Background: a 2 kW servo motor stands upright on a robot's turret and drives a large gear beside it. This part carries the motor's torque to that gear.

Requirements, measured from the motor's mounting face along its shaft:
- Shaft 22 mm, ending at 55, with a 28 mm shoulder at 6; key 6 mm wide, standing 2.5 proud; M6 thread in the end.
- The motor's fixed pilot, 110 mm across, is also 6 mm high and must not be rubbed.
- Mating gear: module 1.5, 120 teeth, 20° pressure angle, face from 48 to 66, axis 112.5 mm away.
- A bearing stub with a 22.02 mm pilot, 11 long, is pressed into the far end; its shoulder rests at 67.
- Peak torque 17 N m, reversing, at up to 3,550 rpm, in grease.
- Free radius round the teeth: 28 mm.
- 200 a year.

Thirty teeth of module 1.5 complete the 112.5 mm centre distance. The peak force is 17 / 0.0225 = 750 N, roughly 77 MPa at the tooth roots over 18 mm of contact. Strength is ample. The fast reversing mesh asks for hard flanks, so the part is hobbed from 16MnCr5 and case-hardened, with a ground bore.

It is 61 mm long, from the shaft's shoulder to the stub. The teeth take the last 20 mm and overlap the gear by 1 mm at each end. The rest is a plain 40 mm hub, just under the tooth roots, so the hob runs out freely.

Shoulder and motor pilot are equally high, so a full-width hub would rub on the pilot. A neck 27 mm across and 1 mm long bears on the shoulder and holds the hub clear.

The 22 mm bore goes right through. The shaft fills 49 mm of it, which leaves 12 for the stub's 11. The broached keyway leaves 6.5 mm of steel under the teeth.

CAD program (build123d, mm):

```python
"""Pinion. Its z = 0 lies on the shaft's shoulder, 6 mm from the motor's mounting face, and z runs along the shaft to the stub."""

import math
from collections import namedtuple
from build123d import *

X, Y, Z = Vector(1, 0, 0), Vector(0, 1, 0), Vector(0, 0, 1)
CUT = Mode.SUBTRACT


def facing(at, way):
    """The plane through a point that looks along a direction."""
    return Plane(at, x_dir=Y if abs(way.X) > 0.999 else X - way * way.X, z_dir=way)


def polar(r, degrees):
    return r * math.cos(math.radians(degrees)), r * math.sin(math.radians(degrees))


def stepped(start, *steps):
    """Corners (r, z) of a row of cylinders, each given as (diameter, where it ends)."""
    starts = [start, *(end for _, end in steps)]
    return [p for (d, end), begin in zip(steps, starts) for p in ((d / 2, begin), (d / 2, end))]


def ring(outer, inner=None, edge=0.5):
    """The half section between two rows of corners, with its outside corners chamfered."""
    corners = outer + (inner or [(0, outer[0][1]), (0, outer[-1][1])])[::-1]
    points = []
    for a, b, c in zip(corners[-1:] + corners, corners, corners[1:] + corners[:1]):
        back, on = Vector(a) - Vector(b), Vector(c) - Vector(b)
        if edge and b[0] and on.normalized().cross(back.normalized()).Z > 0.95 and min(back.length, on.length) > 2 * edge:
            points += [tuple(Vector(b) + way.normalized() * edge)[:2] for way in (back, on)]
        else:
            points.append(b)
    return points


def outline(points, plane=Plane.XY):
    """A face from corners (u, v) or (u, v, radius)."""
    face = Face(Wire.make_polygon([p[:2] for p in points]))
    for p in points:
        if len(p) > 2:
            face = face.fillet_2d(p[2], [min(face.vertices(), key=lambda v: (Vector(v) - Vector(p[:2])).length)])
    return plane * (face if face.normal_at().Z > 0 else -face)


def block(x0, x1, y0, y1, z0, z1):
    return Solid.make_box(x1 - x0, y1 - y0, z1 - z0, Plane((x0, y0, z0)))


Servo = namedtuple("Servo", "frame flange body cap_d cap pilot pilot_h pcd m shaft_d shaft key end_m")
SERVO_130 = Servo(130, 12, 180, 84, 45, 110, 6, 145, 8, 22, 55, 6, 6)
SHOULDER = 6  # of a motor's shaft, above the mounting face
HUB_NECK_D, HUB_NECK = 27, 1  # the 130 frame's pilot is as high as that shoulder, so its gears bear on a neck and run clear of the case
KEY_TOP = {3: 1.2, 4: 1.5, 6: 2.5}  # DIN 6885 A: how far a key stands out of its shaft
KEY_ROOM = 0.3
J1_INPUT_TOP = 16
MODULE, PINION_TEETH, GEAR_TEETH, BACKLASH = 1.5, 30, 120, 0.1
J1_CENTRES = MODULE * (PINION_TEETH + GEAR_TEETH) / 2
J1_SEAT = facing((0, 0, 262), -Z)
J1_MOTOR = Plane((0, -J1_CENTRES, 362), x_dir=-Y, z_dir=-Z)


def key_on(servo, z0, z1, room=0):
    return block(0, servo.shaft_d / 2 + KEY_TOP[servo.key] + room, -servo.key / 2, servo.key / 2, z0, z1)


TABLE_Z = J1_SEAT.origin.Z


def gear_outline(teeth):
    """Involute teeth of 20 degrees, the first on +x."""
    pitch, alpha = MODULE * teeth / 2, math.radians(20)
    base, root, tip = pitch * math.cos(alpha), pitch - 1.25 * MODULE, pitch + MODULE

    def half_angle(r):
        a = math.acos(min(base / r, 1))
        return math.degrees((math.pi * MODULE / 2 - BACKLASH) / (2 * pitch) + math.tan(alpha) - alpha - math.tan(a) + a)

    edges = []
    for k in range(teeth):
        turn, step = 360 * k / teeth, 360 / teeth
        rise, fall = ([Vector(polar(r, turn + side * half_angle(r))) for r in (root, pitch, tip)] for side in (-1, 1))
        edges += [Edge.make_three_point_arc(*rise), Edge.make_line(rise[2], fall[2]), Edge.make_three_point_arc(*fall[::-1]),
                  Edge.make_line(fall[0], polar(root, turn + step - half_angle(root)))]
    return Face(Wire(edges))


GEAR_Z = TABLE_Z + J1_INPUT_TOP - 2
GEAR_HUB = 20
PINION_W, PINION_L = 20, J1_MOTOR.origin.Z - SHOULDER - GEAR_Z - GEAR_HUB + 1
PINION_PROFILE = ring(stepped(0, (HUB_NECK_D, HUB_NECK), (40, PINION_L - PINION_W), (MODULE * (PINION_TEETH + 2), PINION_L)),
                      stepped(0, (SERVO_130.shaft_d, PINION_L)))

with BuildPart() as pinion:
    revolve(outline(PINION_PROFILE, Plane.XZ), Axis.Z)
    extrude(gear_outline(PINION_TEETH), PINION_L, dir=Z, mode=Mode.INTERSECT)
    add(key_on(SERVO_130, 0, PINION_L, KEY_ROOM), mode=CUT)

result = pinion.part
```
